The robot's clear dome needs an ornament on its tip: a tiered spire that people recognise from across the room. It is the highest point of the robot, so it lands first when the robot falls on its head, and children will bend it.

The dome ends in a flat spot 7.1 mm across with a 4.5 mm hole in its middle. The wall is 1.2 mm thick there, and the inside is open. There is 37 mm of height left above the flat. It should go on by hand, without glue or tools, before the dome is fitted. We need 10,000 a year.

A hard spire would snap or crack the dome, so this one is moulded in TPU and bends. The same softness makes the fixing simple: a 5.6 mm barb squeezes through the 4.5 mm hole and opens behind the wall, with 0.55 mm of hold all round. A 6.2 mm foot rests on the flat spot outside.

Four discs, 17.6, 14.2, 10.9 and 7.4 mm across, sit 3.5 mm apart on a stem that tapers from 6.2 to 2.2 mm. A 5.6 mm ball ends it at 22.4 mm, well inside the height left. Discs and ball have round edges.

The discs would lock the piece in a mould that opened along its axis. The mould is therefore split lengthwise through the axis, and the stem, the ball and the round edges of the discs come free by themselves. Flat faces on the discs wouldn't: they would lie along the mould's opening, up to 8 mm deep, with no draft, and soft TPU clings there. So each of these faces leans by 1°, and the discs thicken toward the stem: the largest from 1.3 mm at its rim to 1.5 mm. The foot and the barb stay flat where they hold the dome, and so does the lower end, but these faces are only about 2 mm deep.

The model, in CadQuery:

```python
"""Finial."""

import math
import cadquery as cq

DRAFT = 1.0
DOME_BORE_R = 29.7
DOME_RISE = 61.0
DOME_RIM = 2.8
DOME_WALL = 1.3
DOME_HOLE = 4.5
DOME_TOP = 63.4
FINIAL_DISCS = ((17.6, 3.8), (14.2, 7.3), (10.9, 10.8), (7.4, 14.3))  # diameter and height
FINIAL_DISC_THICK, FINIAL_FOOT_D, FINIAL_NECK_D, FINIAL_BALL_D, FINIAL_BALL_Z, BARB_D = 1.3, 6.2, 2.2, 5.6, 19.6, 5.6


def make_finial():
    barb_z = DOME_RIM + (DOME_RISE - DOME_WALL) * math.sqrt(1 - (BARB_D / 2 / DOME_BORE_R) ** 2) - DOME_TOP
    finial = (
        cq.Workplane("XZ")
        .polyline([(0, barb_z - 1.4), (DOME_HOLE / 2 - 0.3, barb_z - 1.4), (BARB_D / 2, barb_z - 0.4), (BARB_D / 2, barb_z), (DOME_HOLE / 2 - 0.05, barb_z),
                   (DOME_HOLE / 2 - 0.05, 0), (FINIAL_FOOT_D / 2, 0), (FINIAL_FOOT_D / 2, FINIAL_DISCS[0][1] - 1),
                   (FINIAL_NECK_D / 2, FINIAL_BALL_Z - 2), (0, FINIAL_BALL_Z - 2)])
        .close()
        .revolve(360, (0, 0, 0), (0, 1, 0))
    )
    for d, z in FINIAL_DISCS:
        # Each disc thickens toward the stem, so that its faces come free of a mould split through the axis
        rim, flat = FINIAL_DISC_THICK / 2, (d - FINIAL_DISC_THICK) / 2
        middle = rim + flat * math.tan(math.radians(DRAFT))
        disc = (
            cq.Workplane("XZ", origin=(0, 0, z))
            .moveTo(0, -middle)
            .lineTo(flat, -rim)
            .threePointArc((d / 2, 0), (flat, rim))
            .lineTo(0, middle)
            .close()
            .revolve(360, (0, 0, 0), (0, 1, 0))
        )
        finial = finial.union(disc)
    ball = cq.Workplane("XY", origin=(0, 0, FINIAL_BALL_Z)).sphere(FINIAL_BALL_D / 2)
    return finial.union(ball)


result = make_finial()
```
